- Throw-away vessel for liquid samples, counted by light through its side; 5,000,000 a year.
- Datum: the mouth's rim, 55.9 mm above the bench.
- Rack holes: 16.5 to 18 mm wide, 40 mm deep.
- Cap, seated on the rim: a 13.2 mm plug reaches 1.5 mm down and needs 0.2 mm of squeeze on the diameter. The skirt is 15.4 mm inside and ends 9.7 mm down.
- Its two opposite lugs are 2.4 mm wide, with tips on a 14.6 mm circle. They reach from 8.7 mm down (a 45-degree point) to 7.35 mm, where their tops slope up and outward at 45 degrees.
- The cap is pushed on at any angle, free to turn, and must latch. An anticlockwise twist must raise it about 3 mm and free it.
- At least 6.5 mL below the plug; no inner shoulder.
- 0.5 bar inside lifts the cap with 6.6 N.
- Water, ethanol, toluene; capped with 6.5 mL at room temperature only, with the usual 5 mL from -20 to 50 °C.

The plug's squeeze fixes the mouth at 13 mm. A straight bore with 0.5 degrees of draft then holds 6.54 mL below the plug. I injection-mould it in unpigmented HDPE, which passes light and yields a little as the lugs snap on.

The outside tapers from 15.8 to 15 mm, parallel to the bore, for an even 1.48 mm wall. The floor rises 0.5 mm at the gate to keep its pip off the bench.

The neck is 14.4 mm across, which leaves the lug tips 0.1 mm of room. Barbs of 15.2 mm catch each lug by 0.3 mm. Their undersides are level, so pressure can't turn the cap. Two 45-degree ramps match the lugs' points and lift the cap when it is twisted. They lie opposite each other, one facing each mould slide. A gabled rib over each ramp steers a descending lug onto the barb.

The part in build123d (millimetres):

```python
"""Vial. Heights count up from the bench, the neck finish's from the ledge; the rim, the brief's datum, is at VIAL_H."""

from math import cos, radians, sin, tan
from build123d import *

DRAFT = tan(radians(0.5))
LEAD_IN_W, LEAD_IN_H = 0.15, 0.5  # in the mouth, for the cap's plug
VIAL_H, LEDGE_Z = 55.9, 46
TUBE_D, BASE_D, BASE_ROUND = 15.8, 15, 1.2
MOUTH_D = 13
FLOOR_T, FLOOR_ROUND = 1.2, 0.8
RECESS_D, RECESS_FLAT_D, RECESS_H = 6, 2, 0.5  # the floor rises round the gate, so that its pip clears the bench
NECK_D, BARB_D = 14.4, 15.2
RIM_ROUND = 0.3  # leads the lugs onto the neck
GROOVE_Z, GROOVE_H = 1, 1.8
BARB_LAND, BARB_LEAD = 0.3, 1.4
STARTS = 2  # one ramp faces each slide of the mould
RAMP_ANGLE, RAMP_L, RAMP_ROUND = 45, 8, 1.5  # its foot lies in the middle of the neck
CHANNEL_W = 2.3
GUIDE_L, GUIDE_END = 5.7, 2  # a gabled rib that roofs the whole ramp
GUIDE_ANGLE, GUIDE_BEVEL = 55, 25  # steep enough to turn the cap under a thumb
STOP_X = 2.4  # closed end of the groove
LUG_W = 2.4
BORE_END_D = MOUTH_D - 2 * DRAFT * (VIAL_H - LEAD_IN_H - FLOOR_T)
BARB_Z = GROOVE_Z + GROOVE_H
SIDES = [Plane.XZ.rotated((0, 0, 360 / STARTS * k)) for k in range(STARTS)]
ON_BASE = (Align.CENTER, Align.CENTER, Align.MIN)


def corner(sketch, x, y):
    return sketch.vertices().sort_by_distance((x, y))[0]


def neck_finish():
    """Collar, barbs and guide ribs, less the tracks in which the cap's lugs run."""
    slope, gable = radians(RAMP_ANGLE), radians(GUIDE_ANGLE)
    uphill = Vector(cos(slope), sin(slope))
    foot = Vector(0, GROOVE_Z)
    head = foot + uphill * RAMP_L
    roof = head + Vector(-sin(slope), cos(slope)) * CHANNEL_W
    knee = Vector(roof.X - (roof.Y - BARB_Z) / tan(slope), BARB_Z)
    eave = knee + uphill * GUIDE_L
    peak = eave + Vector(-cos(gable), sin(gable)) * GUIDE_END
    crest_z = BARB_Z + BARB_LAND
    with BuildPart() as finish:
        # Guide ribs, whose bevelled flanks steer a descending lug onto the barb on either side
        for side in SIDES:
            with BuildSketch(side.offset(BARB_D / 2)):
                Polygon(knee, eave, peak, (peak.X - (peak.Y - BARB_Z) / tan(gable), BARB_Z), align=None)
            extrude(amount=-2 * (BARB_D - NECK_D), taper=-GUIDE_BEVEL)
        with Locations((0, 0, crest_z)):
            Cone(BARB_D / 2, BARB_D / 2 - DRAFT * RAMP_L, RAMP_L, align=ON_BASE, mode=Mode.INTERSECT)
        # Collar and barb, with the lead-in on top
        with BuildSketch(Plane.XZ):
            Polygon((0, 0), (BARB_D / 2, 0), (BARB_D / 2, crest_z), (NECK_D / 2, crest_z + BARB_LEAD),
                    (0, crest_z + BARB_LEAD), align=None)
        revolve()
        # Level groove that runs into the ramp, and the closed end of the next groove
        with BuildSketch(*SIDES) as track:
            Polygon((-BARB_D, GROOVE_Z), foot, head, roof, knee, (-BARB_D, BARB_Z), align=None)
            fillet([corner(track, foot.X, foot.Y), corner(track, knee.X, knee.Y)], RAMP_ROUND)
            Polygon((STOP_X + LUG_W / 2, GROOVE_Z), (BARB_D, GROOVE_Z), (BARB_D, BARB_Z), (STOP_X, BARB_Z),
                    (STOP_X, GROOVE_Z + LUG_W / 2 * tan(slope)), align=None)
        extrude(amount=BARB_D, mode=Mode.SUBTRACT)
    return finish.part


with BuildPart() as vial:
    # Tube and neck
    with BuildSketch(Plane.XZ) as outside:
        Polygon((0, RECESS_H), (RECESS_FLAT_D / 2, RECESS_H), (RECESS_D / 2, 0), (BASE_D / 2, 0),
                (TUBE_D / 2, LEDGE_Z), (NECK_D / 2, LEDGE_Z), (NECK_D / 2, VIAL_H), (0, VIAL_H), align=None)
        fillet(corner(outside, BASE_D / 2, 0), BASE_ROUND)
        fillet(corner(outside, NECK_D / 2, VIAL_H), RIM_ROUND)
    revolve()
    with Locations((0, 0, LEDGE_Z)):
        add(neck_finish())
    # Bore, with a lead-in for the plug
    with BuildSketch(Plane.XZ) as bore:
        Polygon((0, FLOOR_T + RECESS_H), (RECESS_FLAT_D / 2, FLOOR_T + RECESS_H), (RECESS_D / 2, FLOOR_T),
                (BORE_END_D / 2, FLOOR_T), (MOUTH_D / 2, VIAL_H - LEAD_IN_H), (MOUTH_D / 2 + LEAD_IN_W, VIAL_H),
                (0, VIAL_H), align=None)
        fillet(corner(bore, BORE_END_D / 2, FLOOR_T), FLOOR_ROUND)
    revolve(mode=Mode.SUBTRACT)

result = vial.part
```
